Two of these levers, set half a turn apart, grip 0.6 to 1.6 mm panels; 3,000 are needed a year. From the pivot axis and mid plane, each swings 75° on an 8 m6 pin in its half of a 24.5 mm fork, driven by an 8.75 mm roller, 4.95 to 12.15 mm off the mid plane, that moves from 37.5 to 14.2 mm behind the pivot past a crosshead reaching 4.75 mm; without air, drive friction of only 0.06 of the roller's force must keep it shut. A 19 mm long gripping pad with a 16.1 mm channel and M6 thread is centred 54 mm ahead, seated 13.2 mm from the sheet's centre, and brings 1,000 N of clamping or, from outside, 890 N across and 1,140 N along; a later limiter needs M5 holes at 31/30.2 and 33.8/8.4 mm (outward/ahead).

The lock sets the cam. The slot starts with a 9.5 mm straight wedge that meets the roller's path at 2.6° to 3.5°; on 1.6 mm sheet it is 3.4°, and tan 3.4° = 0.059 stays just under the friction. A bend and a long curve then swing the jaw open.

A solid blank of 113 × 56 × 21 mm would weigh 1.04 kg, mostly chips. I have the jaw investment cast in 42CrMo4, with a thin web outside the cam's rim, and machine the working faces. Cam and hub are induction hardened, pivot hole and wedge flank ground.

A 14 mm boss meets the other jaw's at the mid plane and keeps the tails off the crosshead. The pad sits on a 16 mm seat between two lips 19.1 mm apart. The front lip's neck, 16 × 3.5 mm, sees about 156 MPa from 1,140 N. Two 6.4 mm grooves with the M5 holes await the limiter.

The model, in build123d:

```python
"""Jaw."""

import math
from build123d import *

M5 = 5
M6_CLEAR = 6.6
M6_COUNTERBORE = 11  # for ISO 4762 heads
LEAD = 0.4  # lead-in chamfers
ROOT_R = 0.5  # milled inside corners of hardened pieces
STROKE = 23.3  # the roller's travel toward the pivot
OPENING = 75  # each jaw
CAM_LAG = 0.8  # the cam swings so much further, since the jaw trails it by the roller's play
PIVOT_D = 8
PIN_PLAY = 0.04  # the dowels are m6, so their holes carry the play
CAM_SHUT = 37.5  # pivot to cam pin with the jaws shut
CAM_OPEN = CAM_SHUT - STROKE
SHEET = 1.2  # the tips lie parallel on this sheet; the cam locks on 0.5 to 1.8 mm, and grips thicker sheet while the air is on
TOE_IN = 0.55  # with no sheet each jaw turns so far past parallel, and the outer teeth meet
LOCK_L, LOCK_ANGLE = 9.5, 2.6  # the self-locking wedge ends the closing stroke; it meets the stroke at this angle when shut and at 3.5 at its far end
LOCK_HEADING = LOCK_ANGLE + TOE_IN  # in the jaw
FLANK_PLAY = 0.01  # between roller and wedge with the piston on its stop
KNEE_R, KNEE_ANGLE = 9, 62  # the bend from the wedge into the swing
EASE_R, EASE_ANGLE = 7, 52  # the last bend slows the jaw, so that its tail stops short of the other tip; it meets the stroke at this angle when open
SLOT_W, SHUT_OVERRUN, OPEN_OVERRUN = 9, 0.6, 1.5  # the piston stops before the roller meets either end
BODY_T = 42
ROLLER_D = 8.75
TIP_H = 12.6
JAW_X, JAW_APEX_Z = 42.1, 15.5  # widest point of the back
HUB_R, BACK_R = 14, 70.5
TAIL_R = 9  # clears the other jaw's tip when both are wide open
LOW_BACK_R, LOW_BACK_ANGLE = 78, 28  # below the widest point; a tighter arc leads on into the tail
THROAT_X, THROAT_LOW_R, THROAT_HIGH_R = 22, 9, 12
GRIP_Z, NOSE_Z = 54, 66.4
SEAT_X, SEAT_L, SEAT_W, SEAT_RELIEF_X = TIP_H + SHEET / 2, 19.1, 16, 18.7
SEAT_EDGE = 0.8  # clears the corners of the tip's channel
LIP_RELIEF_W, LIP_RELIEF_DEPTH = 3, 0.6  # a groove that rounds the root of each lip
LIP_X, LIP_BACK_X, LIP_R, LIP_W, LOW_LIP_Z = 9.8, 17.3, 3.5, 14.8, 41.5
CROWN_Z, CROWN_R, CROWN_EDGE_R = 61.5, 26, 2
OUTER_FACE, WEB_FACE, BAND_FACE, SPINE_FACE, BOSS_FACE, PAD_FACE = 12.15, 9, 5.35, 3.5, 0.05, -4
RIB_FACE, RIB_Z0, RIB_Z1 = 9, 45, 49.8
RAMP_Z0, RAMP_Z1 = 33.5, 43.5
BOSS_D = 14  # the two bosses meet and keep the tails off the driver
PAD_Z, PAD_CORNER_X, PAD_CORNER_ANGLE = 3, 39, 30
SPINE_Z, SPINE_END_ANGLE, CAST_R = 5.7, -55, 0.8
STOP_SEATS = [((31, 30.2), 0), ((33.8, 8.4), -45)]  # hole and direction of each groove for the optional rotation stop
STOP_GROOVE_W, STOP_GROOVE_DEPTH, STOP_GROOVE_L = 6.4, 4, 44
WEB_HOLE, WEB_HOLE_D = (28, -17.3), 6.8
TIP_SCREW_X = SEAT_X + 6  # floor of the counterbore
LOW = (Align.CENTER, Align.CENTER, Align.MIN)


def tan(degrees):
    return math.tan(math.radians(degrees))


def heading(degrees):
    """Unit vector in a side view, turned from the cylinder's axis toward the jaw's back."""
    return Vector(math.sin(math.radians(degrees)), math.cos(math.radians(degrees)))


def corners(sketch, *points):
    """The sketch's vertices that lie nearest to the points."""
    return [sketch.vertices().sort_by_distance(Vector(*point))[0] for point in points]


def lead_in(d, size=LEAD):
    """The chamfer at the mouth of a hole that runs from z = 0 upward."""
    return Solid.make_cone(d / 2 + size, d / 2 - size, 2 * size)


def lock_start():
    """The slot's centre beside the cam pin of the shut jaw; the roller lies at the locking flank, and has its play on the other side."""
    return heading(180 + TOE_IN) * CAM_SHUT + heading(LOCK_HEADING - 90) * ((SLOT_W - ROLLER_D) / 2 - FLANK_PLAY)


def cam_track():
    """The slot's centre line: the locking wedge, the knee, the arc that swings the jaw open, and the bend that eases it onto the stop."""
    shut, wide, wedge = lock_start(), heading(180 - OPENING - CAM_LAG) * CAM_OPEN, heading(LOCK_HEADING)
    lock_end = shut + wedge * LOCK_L
    knee_end = lock_end + (heading(LOCK_HEADING + 90) - heading(KNEE_ANGLE + 90)) * KNEE_R
    ease_centre = wide + heading(EASE_ANGLE - OPENING - CAM_LAG - 90) * EASE_R
    inward, across = heading(KNEE_ANGLE - 90), ease_centre - knee_end
    swing_r = (across.length**2 - EASE_R**2) / (2 * (across.dot(inward) - EASE_R))
    swing_end = ease_centre + (across - inward * swing_r).normalized() * EASE_R
    swing = Edge.make_tangent_arc(knee_end, heading(KNEE_ANGLE), swing_end)
    past_open = ease_centre + (wide - ease_centre).rotate(Axis.Z, math.degrees(OPEN_OVERRUN / EASE_R))
    return Wire([Edge.make_line(shut - wedge * SHUT_OVERRUN, lock_end), Edge.make_tangent_arc(lock_end, wedge, knee_end), swing, Edge.make_tangent_arc(swing_end, swing % 1, past_open)])


def cam_slot(width=SLOT_W):
    return Face(cam_track().offset_2d(width / 2))


def back_x(z):
    return JAW_X - BACK_R + math.sqrt(BACK_R**2 - (z - JAW_APEX_Z) ** 2)


def jaw_outline():
    tail, outward = Vector(0, -CAM_SHUT), heading(90 + LOW_BACK_ANGLE)
    low_back = Vector(JAW_X - LOW_BACK_R, JAW_APEX_Z) + outward * LOW_BACK_R
    blend_r = ((low_back - tail).length ** 2 - TAIL_R**2) / (2 * ((low_back - tail).dot(outward) - TAIL_R))
    inner = heading(-90 - math.degrees(math.asin((HUB_R - TAIL_R) / CAM_SHUT)))
    back_start = tail + (tail - low_back + outward * blend_r).normalized() * TAIL_R
    throat_low, throat_high, top = (THROAT_X, HUB_R), (THROAT_X, LOW_LIP_Z), CROWN_Z + 0.5
    with BuildSketch() as outline:
        with BuildLine():
            RadiusArc((0, HUB_R), inner * HUB_R, -HUB_R)
            edge = Line(inner * HUB_R, tail + inner * TAIL_R)
            TangentArc(edge @ 1, back_start, tangent=edge % 1)
            RadiusArc(back_start, low_back, -blend_r)
            for end, way in ((low_back, -1), ((back_x(top), top), 1)):
                TangentArc((JAW_X, JAW_APEX_Z), end, tangent=(0, way))
            Polyline((back_x(top), top), (LIP_BACK_X, top), (LIP_BACK_X, NOSE_Z), (LIP_X, NOSE_Z), (LIP_X, LOW_LIP_Z), throat_high, throat_low, (0, HUB_R))
        make_face()
        for point, radius in (((LIP_BACK_X, NOSE_Z), LIP_R), (throat_high, THROAT_HIGH_R), (throat_low, THROAT_LOW_R)):
            fillet(corners(outline, point), radius)
    return outline.sketch


def jaw_band():
    """The thick rim round the cam slot and the hub; outside it the tail is a thin web."""
    swing = cam_track().edges().sort_by(Axis.Y)[-2]
    centre, radius = swing.arc_center, swing.radius + TAIL_R
    root = Vector(TAIL_R, centre.Y - math.sqrt(radius**2 - (TAIL_R - centre.X) ** 2))
    top = Vector(centre.X + math.sqrt(radius**2 - (PAD_Z - centre.Y) ** 2), PAD_Z)
    with BuildSketch() as band:
        with BuildLine():
            RadiusArc(root, top, -radius)
            Polyline(top, (top.X, GRIP_Z), (-BACK_R, GRIP_Z), (-BACK_R, -BACK_R), (TAIL_R, -BACK_R), root)
        make_face()
        fillet(corners(band, root), TAIL_R)
    return band.sketch


def jaw_spine():
    """The rib that leads from the arm to the pivot boss."""
    with BuildSketch() as spine:
        with BuildLine():
            flank = Polyline((0, SPINE_Z), (PAD_CORNER_X, SPINE_Z), (PAD_CORNER_X, LOW_LIP_Z), (HUB_R / 2, HUB_R + THROAT_LOW_R))
            over_throat = TangentArc((HUB_R / 2, HUB_R), flank @ 1, tangent=(1, 0))
            sweep_in = TangentArc(over_throat @ 0, heading(SPINE_END_ANGLE) * (BOSS_D / 2 - CAST_R), tangent=(-1, 0))
            Line(sweep_in @ 1, flank @ 0)
        make_face()
    return spine.sketch


def jaw_pad():
    """The full-width arm, with the pad that carries the grooves for the rotation stop."""
    throat_z = (HUB_R + LOW_LIP_Z) / 2
    with BuildSketch() as pad:
        Polygon((THROAT_X, PAD_Z), (PAD_CORNER_X, PAD_Z), (PAD_CORNER_X + (NOSE_Z - PAD_Z) * tan(PAD_CORNER_ANGLE), NOSE_Z), (0, NOSE_Z), (0, throat_z), (THROAT_X, throat_z), align=None)
    return pad.sketch


def jaw_sides(outer):
    """What is taken off both sides toward the nose, in y and z."""
    nose, ramp = SEAT_W / 2, (RAMP_Z1 - RAMP_Z0) / (OUTER_FACE - RIB_FACE)
    with BuildSketch() as sides:
        Polygon((-outer, RAMP_Z0 - (outer - OUTER_FACE) * ramp), (-RIB_FACE, RAMP_Z1), (-nose, RIB_Z1), (-nose, NOSE_Z), (-outer, NOSE_Z), align=None)
        Polygon((RIB_FACE, RIB_Z1), (RIB_FACE, NOSE_Z), (nose, NOSE_Z), (nose, RIB_Z1), align=None)
        Polygon((-PAD_FACE, RAMP_Z0), (RIB_FACE, RAMP_Z0), (RIB_FACE, RIB_Z0), (-PAD_FACE, RIB_Z0), align=None)
        fillet(corners(sides, (-PAD_FACE, RIB_Z0)), CAST_R)
    return sides.sketch


def cove(layer, foot, support):
    """The cast fillet round a raised layer, on the face at foot and as far as its support reaches."""
    on_foot = Plane.XZ.offset(foot)
    with BuildPart(mode=Mode.PRIVATE) as skirt:
        with BuildSketch(on_foot):
            Circle(2 * BACK_R)
        extrude(amount=CAST_R)
        extrude(on_foot * layer, 2 * CAST_R, dir=(0, 1, 0))
        fillet(skirt.faces().filter_by(Plane.XZ).sort_by(Axis.Y)[1].inner_wires()[0].edges(), CAST_R)
        extrude(on_foot * (support - layer), CAST_R, dir=(0, 1, 0), mode=Mode.INTERSECT)
    return skirt.part


def jaw_casting(stock=0.0):
    """The jaw as it is cast, with stock on the faces that are machined."""
    outline, outer, on_web = jaw_outline(), OUTER_FACE + stock, Plane.XZ.offset(WEB_FACE)
    band, spine, pad = (outline & layer for layer in (jaw_band(), jaw_spine(), jaw_pad()))
    coves = [cove(jaw_spine(), BAND_FACE, band), *(cove(jaw_pad(), foot, support) for foot, support in ((WEB_FACE, outline), (BAND_FACE, band), (SPINE_FACE, spine)))]
    web, sides, slot = on_web * outline, Plane.YZ * jaw_sides(outer), cam_slot(SLOT_W - 2 * stock)
    with BuildPart() as jaw:
        extrude(web, outer - WEB_FACE, dir=(0, -1, 0))
        extrude(on_web * band, WEB_FACE - BAND_FACE, dir=(0, 1, 0))
        web_face = jaw.faces().filter_by(Plane.XZ).sort_by(Axis.Y)[1]
        fillet([edge for edge in web_face.edges() if not (edge.geom_type == GeomType.CIRCLE and edge.radius > JAW_X)], 2 * CAST_R)
        with BuildSketch(Plane.XZ.offset(BOSS_FACE - stock)):
            Circle(BOSS_D / 2)
        extrude(amount=BAND_FACE - BOSS_FACE + stock)
        fillet(jaw.edges(Select.LAST).filter_by(GeomType.CIRCLE).sort_by(Axis.Y)[0], CAST_R)
        extrude(on_web * spine, WEB_FACE - SPINE_FACE, dir=(0, 1, 0))
        extrude(on_web * pad, WEB_FACE - PAD_FACE, dir=(0, 1, 0))
        for fillets in coves:
            add(fillets)
        with BuildSketch(Plane.XZ.offset(-RIB_FACE)):  # nose
            add(outline)
            with Locations((0, RAMP_Z0)):
                Rectangle(JAW_X, GRIP_Z, align=Align.MIN, mode=Mode.INTERSECT)
        extrude(amount=RIB_FACE + PAD_FACE)
        extrude(sides, JAW_X, dir=(1, 0, 0), mode=Mode.SUBTRACT)
        with BuildSketch(Plane.YZ.offset(LIP_BACK_X)):  # crown over the screw
            with Locations((0, CROWN_Z)):
                Rectangle(2 * RIB_FACE, NOSE_Z - CROWN_Z)
            with Locations((0, CROWN_Z - CROWN_R)):
                Circle(CROWN_R, mode=Mode.SUBTRACT)
        extrude(amount=JAW_X, mode=Mode.SUBTRACT)
        fillet(jaw.edges().sort_by_distance((back_x(CROWN_Z), 0, CROWN_Z))[0], CROWN_EDGE_R)
        fillet(jaw.edges().sort_by_distance((LIP_BACK_X, 0, CROWN_Z))[0], CAST_R)
        if stock:  # on both sides of the seat
            with Locations((LIP_X, 0, RIB_Z0)):
                Box(LIP_BACK_X - LIP_X, SEAT_W + 2 * stock, GRIP_Z + SEAT_L / 2 - RIB_Z0, align=(Align.MIN, Align.CENTER, Align.MIN))
        with BuildSketch(Plane.XZ):
            add(slot)
            with Locations((SEAT_X - stock, GRIP_Z)):
                Rectangle(SEAT_X, SEAT_L - 2 * stock, align=(Align.MAX, Align.CENTER))
        extrude(amount=BODY_T, both=True, mode=Mode.SUBTRACT)
        with BuildSketch(Plane.XY.offset(GRIP_Z)):  # bevels along the seat
            Polygon((SEAT_X + SEAT_EDGE, SEAT_W / 2), (SEAT_X + SEAT_EDGE, SEAT_W), (LIP_X, SEAT_W), (LIP_X, SEAT_W / 2 - SEAT_EDGE - SEAT_X + LIP_X), align=None)
            mirror(about=Plane.XZ)
        extrude(amount=SEAT_L / 2, both=True, mode=Mode.SUBTRACT)
        with Locations(*[(0, side * (LIP_W + SEAT_W) / 2, GRIP_Z + SEAT_L / 2) for side in (-1, 1)]):  # the upper lip is narrower than the seat
            Box(2 * JAW_X, SEAT_W, SEAT_L, align=LOW, mode=Mode.SUBTRACT)
    return jaw.part


casting = jaw_casting()
with BuildPart() as jaw:
    add(casting)
    outer_side = jaw.faces().sort_by(Axis.Y)[0]
    chamfer(outer_side.outer_wire().edges().sort_by(Axis.Z)[:-1], LEAD)  # leads into the fork
    chamfer(jaw.faces().sort_by(Axis.Y)[0].inner_wires()[0].edges(), LEAD)  # leads the roller in
    chamfer([jaw.edges().sort_by_distance((LIP_X, 0, GRIP_Z + side * SEAT_L / 2))[0] for side in (-1, 1)], LEAD)  # leads the tip in
    with Locations(*[(0, side * SEAT_W, RAMP_Z0) for side in (-1, 1)]):  # room for the tip's flanges
        Box(2 * SEAT_RELIEF_X, SEAT_W, NOSE_Z, align=LOW, mode=Mode.SUBTRACT)
    with BuildSketch(Plane.XZ):  # grooves at the roots of the lips
        with Locations(*[(SEAT_X, GRIP_Z + side * (SEAT_L - LIP_RELIEF_W) / 2) for side in (-1, 1)]):
            RectangleRounded(2 * LIP_RELIEF_DEPTH, LIP_RELIEF_W, ROOT_R)
    extrude(amount=SEAT_W, both=True, mode=Mode.SUBTRACT)
    for (x, z), angle in STOP_SEATS:
        with BuildSketch(Plane((x, -PAD_FACE, z), x_dir=(0, 1, 0), z_dir=Vector(1, 0, 0).rotate(Axis.Y, -angle))):
            RectangleRounded(2 * STOP_GROOVE_DEPTH, STOP_GROOVE_W, ROOT_R)
        extrude(amount=STOP_GROOVE_L / 2, both=True, mode=Mode.SUBTRACT)
    with BuildSketch(Plane.XZ):
        Circle((PIVOT_D + PIN_PLAY) / 2)
        with Locations(*[hole for hole, _ in STOP_SEATS]):
            Circle(M5 / 2)
        with Locations(WEB_HOLE):
            Circle(WEB_HOLE_D / 2)
    extrude(amount=BODY_T, both=True, mode=Mode.SUBTRACT)
    with Locations(Plane((0, -OUTER_FACE, 0), z_dir=(0, 1, 0)), Plane((0, -BOSS_FACE, 0), z_dir=(0, -1, 0))):
        add(lead_in(PIVOT_D + PIN_PLAY), mode=Mode.SUBTRACT)
    with Locations(Plane((TIP_SCREW_X, 0, GRIP_Z), z_dir=(1, 0, 0))):
        Cylinder(M6_CLEAR / 2, JAW_X, mode=Mode.SUBTRACT)
        Cylinder(M6_COUNTERBORE / 2, JAW_X, align=LOW, mode=Mode.SUBTRACT)

result = jaw.part
```
